A ball screw's two upper bearings sit in a block on a robot's vertical axis. This part holds them down in it.

Datum: the screw's axis, at the upper bearing's top face.

- The bearings stand 0.06 to 0.3 mm above the block. Press on the outer ring only, 22 mm outside; the inner ring is 12.5 mm outside and turns.
- The block is 40 mm wide and has M3 threads at x ±15, 4 mm ahead of the axis.
- The screw pushes up with as much as 450 N, and the bearings must not lift.
- A 12 mm spacer turns with the screw. On it, from 3.5 mm above the datum, turns a lock nut 17.3 mm across its corners.
- A fixed wall stands 16 mm behind the axis and must not be touched.
- 200 a year.

Only 3.5 mm lies between bearing and lock nut, so the part is a flat plate, 3 mm thick. It bridges the gap from the ring to the screws and is loaded in bending. C45 steel is three times as stiff as aluminium at the same thickness. The outline and holes are laser-cut, then the part is tumbled and blackened.

An 18 mm hole leaves a 2 mm wide band on the outer ring, and clears the inner ring and the lock nut's corners. Two 3.4 mm holes take the M3 screws.

Tightened to 0.5 N m, each screw pulls with about 0.5 / (0.2 × 0.003) = 830 N. Together that is 1,660 N against the 450 N that tries to lift the bearings. The plate rests on the ring and not on the block, so the torque has to be kept to that value.

It measures 40 × 31 mm. Its rear edge lies 15.5 mm from the axis, 0.5 mm short of the wall.

The part in build123d (millimetres):

```python
"""Bearing cap."""

from itertools import product as combinations
from build123d import *

DOWN = (0, 0, -1)
CUT = Mode.SUBTRACT


def pm(half, middle=0):
    return (middle - half, middle + half)


def grid(x, y, z):
    """Every point of the given coordinates; each is a number or a tuple of numbers."""
    return list(combinations(*(v if isinstance(v, tuple) else (v,) for v in (x, y, z))))


CLEARANCE = {3: 3.4, 4: 4.5, 5: 5.5, 6: 6.6}
HOUSING = (40, 32, 17)
HOUSING_CAP_T = 3
HOUSING_CAP_SCREWS = grid(pm(15), -4, 0)
BEARING_CLEAR = 18


def on(way, points, frame=Pos()):
    """Places at the points, their z along way: out of the face."""
    return [frame * Location(Plane(p, z_dir=way)) for p in points]


def drill(way, points, d, depth):
    """Holes into the face that looks along way."""
    with Locations(*on(way, points)):
        Cylinder(d / 2, depth, align=(Align.CENTER, Align.CENTER, Align.MAX), mode=CUT)


def rounded(plane, size, radius, spot=(0, 0)):
    with BuildSketch(plane) as sketch:
        with Locations(spot):
            RectangleRounded(size[0], size[1], radius)
    return sketch.sketch


with BuildPart() as cap:
    extrude(rounded(Plane.XY, (HOUSING[0], HOUSING[1] - 1), 2), HOUSING_CAP_T)
    drill(DOWN, [(0, 0, 0)], BEARING_CLEAR, HOUSING_CAP_T)
    drill(DOWN, HOUSING_CAP_SCREWS, CLEARANCE[3], HOUSING_CAP_T)

result = cap.part
```
